Holds a 20 L plastic disinfectant tank back against an upright plate in a moving robot.

From the plate's front face and the tank's middle:
- The tank has a groove all round, 5 mm deep and 36 mm wide at its floor. At the groove's floor the tank is 252 mm wide with R23 corners, and its front lies 182 mm from the plate.
- M4 nuts in the plate, 146.2 mm each side of the middle.
- Foam pads behind the tank must be squeezed from 10 to 7 mm when the strap is home.
- Stopping down a ramp adds 25 N forward on each strap.
- Disinfectant, including peroxide, may run over it.
- It must come off forwards to free the tank.
- Two per robot, 40 a year.

Stainless 304 stands the disinfectant without a coating that would rub off on the tank. A strip 25 mm wide and 1.21 mm thick lies in the 36 mm groove with 5.5 mm free each side and stays below the tank's surface.

It is a laser-cut blank bent to a U: 252 mm wide inside, 182 mm deep, with R23 corners that follow the groove. The depth itself sets the foam's squeeze, so the screws are simply driven home. Ears turned outward reach 157 mm from the middle and have 4.5 mm holes at 146.2 mm.

The 25 N stop load puts 12.5 N on each leg. Over 19.6 mm to the screw that bends the ear with 12.5 × 19.6/6.1 = 40 MPa. The foam's push comes on top and has to be measured.

The part in build123d (millimetres):

```python
"""Tank strap."""

from build123d import *

STRAP_T = 1.21
CLEAR = {3: 3.4, 4: 4.5, 5: 5.5, 6: 6.6, 8: 9}  # clearance holes, ISO 273
TANK = (262, 180, 520)
TANK_R = 28
TANK_GROOVE = (5, 36)
STRAP_W = 25
STRAP_EAR = 30
TANK_GAP = 7
FRONT = (0, 1, 0)
UNDER = (Align.CENTER, Align.CENTER, Align.MAX)


def spots(way, points):
    """Places whose z axis points along way: where a screw's head bears."""
    return [Location(Plane(p, x_dir=(0, 1, 0) if abs(way[0]) == 1 else (1, 0, 0), z_dir=way)) for p in points]


def drill(places, d, depth):
    with Locations(*places):
        Cylinder(d / 2, depth, align=UNDER, mode=Mode.SUBTRACT)


def outline(plane, points, radii=0):
    """A polygon, with one radius or a radius for each corner."""
    radii = radii if isinstance(radii, (list, tuple)) else [radii] * len(points)
    turn = sum(a[0] * b[1] - a[1] * b[0] for a, b in zip(points, [*points[1:], points[0]]))
    with BuildSketch(plane) as sketch:
        Polygon(*(points if turn > 0 else points[::-1]), align=None)
        for point, r in zip(points, radii):
            if r:
                fillet(sketch.vertices().sort_by_distance((*point, 0))[0], r)
    return sketch.sketch


def bent(plane, points, t, radii=None):
    """Section of a sheet with square bends. points follow one face; the metal lies to their left; radii are inside."""
    ways = [(Vector(b) - Vector(a)).normalized() for a, b in zip(points, points[1:])]
    lefts = [Vector(-w.Y, w.X) * t for w in ways]
    shifts = [lefts[0], *(a + b for a, b in zip(lefts, lefts[1:])), lefts[-1]]
    other = [tuple(Vector(p) + s)[:2] for p, s in zip(points, shifts)]
    bends = [(r, a.cross(b).Z > 0) for r, a, b in zip(radii or [t] * len(ways), ways, ways[1:])]
    near = [0, *(r + t * left for r, left in bends), 0]
    far = [0, *(r + t * (not left) for r, left in bends), 0]
    return outline(plane, [*points, *other[::-1]], near + far[::-1])


STRAP_X = TANK[0] / 2 - TANK_GROOVE[0] + STRAP_T
STRAP_SCREWS = spots(FRONT, [(s * (STRAP_X + STRAP_EAR - 11), STRAP_T, 0) for s in (-1, 1)])

ear, front = STRAP_X + STRAP_EAR, TANK_GAP + TANK[1] - TANK_GROOVE[0]
x, r = STRAP_X - STRAP_T, TANK_R - TANK_GROOVE[0]
with BuildPart() as strap:
    extrude(bent(Plane.XY, [(-ear, 0), (-x, 0), (-x, front), (x, front), (x, 0), (ear, 0)], STRAP_T, [1.5, r, r, 1.5]), amount=STRAP_W / 2, both=True)
    drill(STRAP_SCREWS, CLEAR[4], STRAP_T)

result = strap.part
```
